- Right-hand wall of a small tracked robot: it joins the running gear to the deck.
- Datum: x forward from mid-length, z up from the floor, depth inward from the outer face, in mm.
- Deck: underside at z = 93; M3 screws at x = ±62.5, depth 11.
- Gearmotor inside, 25 across, axis at x = -112.5, z = 57: 7 boss, M3 screws 8.5 above and below.
- Four swing arms outside, on M4 screws at x = -54.5, -9.5, 35.5 and 80.5, z = 43.9, with 15 mm thrust washers.
- Each arm has a 5 mm stud head 14.5 from its pivot. It must be stopped 25° forward and 1° back of upright.
- Each arm's spring pulls up to 9.6 N on a point 29 behind and 29 above the pivot, 3 outside the wall.
- Raised wheels bring screw heads up to z = 36.4 between the pivots.
- Idler axle: M4 at z = 57, adjustable from x = 112.5 to 121.5.
- 2,000 a year, used indoors.

Four springs need anchors standing out from the wall. Separate pins would mean four more parts to rivet, so I lance a tab 6.5 x 3 mm from the sheet at each place and raise it 75°. That calls for a turret punch, which also makes the holes. A press brake then folds the top. At 9.6 N acting 3 mm out, the tab sees 29 / (3 × 2² / 6) = 14 MPa.

The sheet is 2 mm 5052-H32, anodised black. Its top folds inward into a 19.5 mm lip that takes the deck's screws.

Each stop is a curved slot 5.6 mm wide, centred on the pivot. Its ends meet the 5 mm stud head at the two angles asked for. Between the pivots the lower edge stays at z = 42, clear of the rising screw heads, and drops in 9.5 mm radius lobes round the pivots to back the thrust washers. A 4.3 mm slot lets the idler slide. Extra holes round the motor's place suit other gearmotors.

The model, in build123d:

```python
"""Side plate right. x and z are the brief's; the outer face lies on y = -79, and depth runs toward +y."""

from math import cos, degrees, radians, sin
from build123d import *

T = 2  # thickness of the sheet
M3_CLEAR, M4_CLEAR = 3.4, 4.3
DECK_Z = 95
DECK_SCREW = 62.5, 68
PLATE_OUT = 79
PLATE_IN = PLATE_OUT - T
PLATE_TOP, PLATE_BEND, PLATE_LIP = DECK_Z - T, 3, 19.5
PLATE_END, PLATE_STEP_X, PLATE_STEP_Z, PLATE_FOOT_Z = 129, 80, 78.5, 42
PLATE_NOSE = [(121, PLATE_STEP_Z), (PLATE_END, 66), (PLATE_END, 43), (108, 34), (97, PLATE_FOOT_Z)]
NOSE_R, STEP_R, LOBE_R = 9, 4, 9.5
DRIVE = DRIVE_X, DRIVE_Z = -112.5, 57
SPARE_HOLES = [(15.5, 90), (15.5, 270), (15.5, 35), (15.5, 325), (14.5, 123), (14.5, 237)]  # for other motors: radius, angle
SPARE_D, BOSS_HOLE, MOTOR_SCREWS = 3.2, 7.4, 17
IDLER_SLOT = 112.5, 121.5  # sets the track's tension
HOOK_AT, HOOK_L, HOOK_W, HOOK_RISE = (-28, 29), 6.5, 3, 75  # root of the lanced spring hook, from its pivot
WHEEL_Z = 24
ARM_L, ARM_ANGLE, ARM_LEVER = 26, 50, 14.5  # lever
ARM_DROOP, ARM_BUMP = 1, 25  # from where the empty robot rests, down and up to the arm's stops, which keep neighbouring wheels apart
PIVOT_X = [-54.5 + 45 * k for k in range(4)]
PIVOT_Z = WHEEL_Z + ARM_L * sin(radians(ARM_ANGLE))
STUD_HEAD_D = 5
STOP_SLOT_W = 5.6
BEHIND = Align.MAX, Align.CENTER, Align.CENTER


def polar(r, angle, centre=(0, 0)):
    return centre[0] + r * cos(radians(angle)), centre[1] + r * sin(radians(angle))


WALL_TOP = PLATE_TOP - PLATE_BEND - T  # where the side plate's bend begins
STOP_SLOT_OVER = degrees((STOP_SLOT_W - STUD_HEAD_D) / 2 / ARM_LEVER)


def wall_holes():
    """Every round hole of a side plate's wall: x, z, diameter."""
    holes = [(*DRIVE, BOSS_HOLE)] + [(*polar(MOTOR_SCREWS / 2, a, DRIVE), M3_CLEAR) for a in (90, 270)]
    holes += [(e * x, z, SPARE_D) for x, z in (polar(r, a, DRIVE) for r, a in SPARE_HOLES) for e in (1, -1)]
    return holes + [(x, PIVOT_Z, M4_CLEAR) for x in PIVOT_X]


def wall_outline(top):
    """The side plate in x and z, up to the height top."""
    nose = [(PLATE_STEP_X, top), (PLATE_STEP_X, PLATE_STEP_Z), *PLATE_NOSE]
    with BuildSketch() as wall:
        Polygon(*[(-x, z) for x, z in nose], *nose[::-1], align=None)
        fillet([v for v in wall.vertices() if abs(v.X) > PLATE_NOSE[-1][0] + 1], NOSE_R)
        with Locations(*[(x, PIVOT_Z) for x in PIVOT_X]):
            Circle(LOBE_R)
        for z, reach in ((PLATE_FOOT_Z, PLATE_NOSE[-1][0]), (PLATE_STEP_Z, PLATE_STEP_X)):  # the inside corners
            fillet([v for v in wall.vertices() if abs(v.Y - z) < 0.01 and abs(v.X) < reach + 1], STEP_R)
    return wall.sketch


def stop_slot():
    """About the pivot: the spring stud's head meets its ends at both ends of the arm's travel."""
    with BuildSketch() as slot:
        SlotArc(Edge.make_circle(ARM_LEVER, start_angle=90 - ARM_BUMP + STOP_SLOT_OVER, end_angle=90 + ARM_DROOP - STOP_SLOT_OVER), STOP_SLOT_W)
    return slot.sketch


outline, slot = wall_outline(WALL_TOP), stop_slot()
hooks = [(x + HOOK_AT[0], PIVOT_Z + HOOK_AT[1]) for x in PIVOT_X]
bend_y = PLATE_IN - PLATE_BEND
with BuildPart() as plate:
    with BuildSketch(Plane.XZ.offset(PLATE_IN)):
        add(outline)
        for x, z, d in wall_holes():
            with Locations((x, z)):
                Circle(d / 2, mode=Mode.SUBTRACT)
        with Locations((sum(IDLER_SLOT) / 2, DRIVE_Z)):
            SlotCenterToCenter(IDLER_SLOT[1] - IDLER_SLOT[0], M4_CLEAR, mode=Mode.SUBTRACT)
        with Locations(*[(x, PIVOT_Z) for x in PIVOT_X]):
            add(slot, mode=Mode.SUBTRACT)
        with Locations(*hooks):
            Rectangle(HOOK_L, HOOK_W, align=(Align.MAX, Align.CENTER), mode=Mode.SUBTRACT)
    extrude(amount=T)
    with Locations(*[Pos(x, T / 2 - PLATE_OUT, z) * Rot(0, 0, HOOK_RISE) for x, z in hooks]):
        Box(HOOK_L, T, HOOK_W, align=BEHIND)
    with BuildSketch(Plane.XY.offset(WALL_TOP)):
        with Locations((0, T / 2 - PLATE_OUT)):
            Rectangle(2 * PLATE_STEP_X, T)
    revolve(axis=Axis((0, -bend_y, WALL_TOP), (-1, 0, 0)), revolution_arc=90)
    with BuildSketch(Plane.XY.offset(PLATE_TOP - T)):
        with Locations((0, -bend_y)):
            Rectangle(2 * PLATE_STEP_X, PLATE_LIP - PLATE_BEND - T, align=(Align.CENTER, Align.MIN))
        with Locations(*[(e * DECK_SCREW[0], -DECK_SCREW[1]) for e in (-1, 1)]):
            Circle(M3_CLEAR / 2, mode=Mode.SUBTRACT)
    extrude(amount=T)

result = plate.part
```
